- Holds the lid latch at the back of a delivery robot and supports the cargo tub's rim.
- Datum: x rearward from the middle axle, y from the centre plane, z from the ground (mm).
- Stands on a deck at z 277: M5 at x 337/369, y ±151, and at x 392, y ±55.
- Rim: underside at z 528, M5 at x 434, y ±62.
- Latch: its back face is at x 451, with M5 at y 0, z 463/482. A 12 mm key barrel points rearward at y 22, z 468.
- The lid's striker, 48 wide, drops to the latch at x 436.
- A camera, with its 22 mm nut, reaches forward to x 447 at y 0, z 420.
- Worst load: 420 N upward at the striker.
- Room: x up to 463.
- The tub's foam pad, 8 mm thick, lies on the deck up to x 330 and y ±140. The tub's floor rests on it at z 285.
- Damp, some salt.
- 300 a year.

One folded sheet joins the three levels: a foot on the deck, an upright behind the latch and two tabs under the rim. 3 mm 5052 folds easily and needs no coating here.

The latch's face puts the upright at x 451 to 454. The foot spreads from 180 mm at the bend to 332 mm, to reach the outer deck screws. The tabs carry pressed-in nuts and leave 64 mm between them, so the striker passes with 8 mm on each side.

The camera reaches through the upright, so I cut a window 110 mm wide. It leaves two 35 mm legs, the weakest section. The pull acts 16.5 mm from the sheet's middle: 420 × 16.5 = 6.9 N m, and 6.9 N m on 70 × 3² / 6 = 105 mm³ is 66 MPa. The alloy yields at about 190 MPa. A 14 mm hole lets the key barrel through.

The foot's front edge, at x 325, is recessed to x 333 between y ±143, because a straight edge would run 5 mm into the tub's foam pad. The recess clears the pad by 3 mm and leaves the outer screws' centres 8 mm from its sides.

The part in CadQuery (millimetres):

```python
"""Tail frame."""

import cadquery as cq

SIDES = (-1, 1)
SHEET = 3
BEND_R = 3
OUT_R = SHEET + BEND_R
PAN_Y = 170
DECK_Z = 274
PAN_TAIL = 411
LEDGE_SCREW_Y = 151
END_SCREW_PITCH = 110
RIM_Z = 528
TAIL_TAB_X = 426
RIM_SCREWS_AT = [(-118, -60), (-118, 60), (434, -62), (434, 62)]
TAIL_FRAME_X, TAIL_FRAME_Y, TAIL_FOOT, TAIL_SCREW_X, TAIL_NOTCH = 454, 90, (325, 395), (337, 369), (32, 489)
PAD_RECESS = (333, 143)  # x and half width; it clears the tub's foam pad by 3
REAR_EYE = (0, 420)
BUNG_D, RELEASE_AT = 19, (22, 468)  # the plugged hole in the shell behind the key barrel, 5 wider than this frame's hole, and the barrel's y and z
LATCH_SCREW_Z = (463, 482)
CLEAR = {3: 3.4, 4: 4.5, 5: 5.5, 6: 6.6, 8: 9}
CLINCH = {4: (5.4, 7.9), 5: (6.4, 8.7)}


def pair(pitch, at=(0, 0)):
    return [(at[0], at[1] + side * pitch / 2) for side in SIDES]


def slab(x0, x1, y0, y1, z0, z1):
    return cq.Workplane(origin=(x0, y0, z0)).box(x1 - x0, y1 - y0, z1 - z0, centered=False)


DECK_TOP = DECK_Z + SHEET
TAIL_HOLES = [(x, side * LEDGE_SCREW_Y) for x in TAIL_SCREW_X for side in SIDES]
TAIL_END_HOLES = pair(END_SCREW_PITCH, (PAN_TAIL - PAN_Y + LEDGE_SCREW_Y, 0))


def make_tail_frame():
    low, flat, foot, w = DECK_TOP + OUT_R, TAIL_FRAME_X - OUT_R, PAN_Y - 4, TAIL_FRAME_Y
    notch_y, notch_z = TAIL_NOTCH
    inside = TAIL_FRAME_X - SHEET

    # foot plate, with (x, y, corner radius) for one half
    recess_x, recess_y = PAD_RECESS
    half = [(recess_x, recess_y, 3), (TAIL_FOOT[0], recess_y, 3), (TAIL_FOOT[0], foot, 5), (TAIL_FOOT[1], foot, 10), (flat - 16, w, 10)]
    points = [(x, y) for x, y, _ in half] + [(TAIL_FRAME_X, w)]
    points += [(x, -y) for x, y in points[::-1]]
    frame = cq.Workplane("XY", origin=(0, 0, DECK_TOP)).polyline(points).close().extrude(SHEET)
    for x, y, r in half:
        for side in SIDES:
            corner = cq.selectors.NearestToPointSelector((x, side * y, DECK_TOP + SHEET / 2))
            frame = frame.edges("|Z").edges(corner).fillet(r)

    # back and top flange, then the bends
    frame = frame.union(slab(inside, TAIL_FRAME_X, -w, w, DECK_TOP, RIM_Z))
    frame = frame.union(slab(TAIL_TAB_X, TAIL_FRAME_X, -w, w, RIM_Z - SHEET, RIM_Z))
    inner = cq.selectors.BoxSelector((inside - 1, -1, DECK_TOP + SHEET - 1), (inside + 1, 1, RIM_Z - SHEET + 1))
    frame = frame.edges("|Y").edges(inner).fillet(BEND_R)
    frame = frame.edges("|Y and >X").fillet(OUT_R)

    # notch between the two tabs
    notch = slab(TAIL_TAB_X - 1, TAIL_FRAME_X + 1, -notch_y, notch_y, notch_z, RIM_Z + 1)
    frame = frame.cut(notch.edges("|X and <Z").fillet(5))

    # window and holes in the back
    window = slab(inside, TAIL_FRAME_X, -55, 55, low + 30, REAR_EYE[1] + 22)
    frame = frame.cut(window.edges("|X").fillet(15))
    back = cq.Workplane("YZ", origin=(inside, 0, 0))
    frame = frame.cut(back.pushPoints([(0, z) for z in LATCH_SCREW_Z]).circle(CLEAR[5] / 2).extrude(SHEET))
    frame = frame.cut(back.pushPoints([RELEASE_AT]).circle((BUNG_D - 5) / 2).extrude(SHEET))

    # screw holes in the foot and the tabs
    deck = cq.Workplane("XY", origin=(0, 0, DECK_TOP))
    frame = frame.cut(deck.pushPoints(TAIL_HOLES + TAIL_END_HOLES).circle(CLEAR[5] / 2).extrude(SHEET))
    rim = cq.Workplane("XY", origin=(0, 0, RIM_Z - SHEET))
    return frame.cut(rim.pushPoints(RIM_SCREWS_AT[2:]).circle(CLINCH[5][0] / 2).extrude(SHEET))


result = make_tail_frame()
```
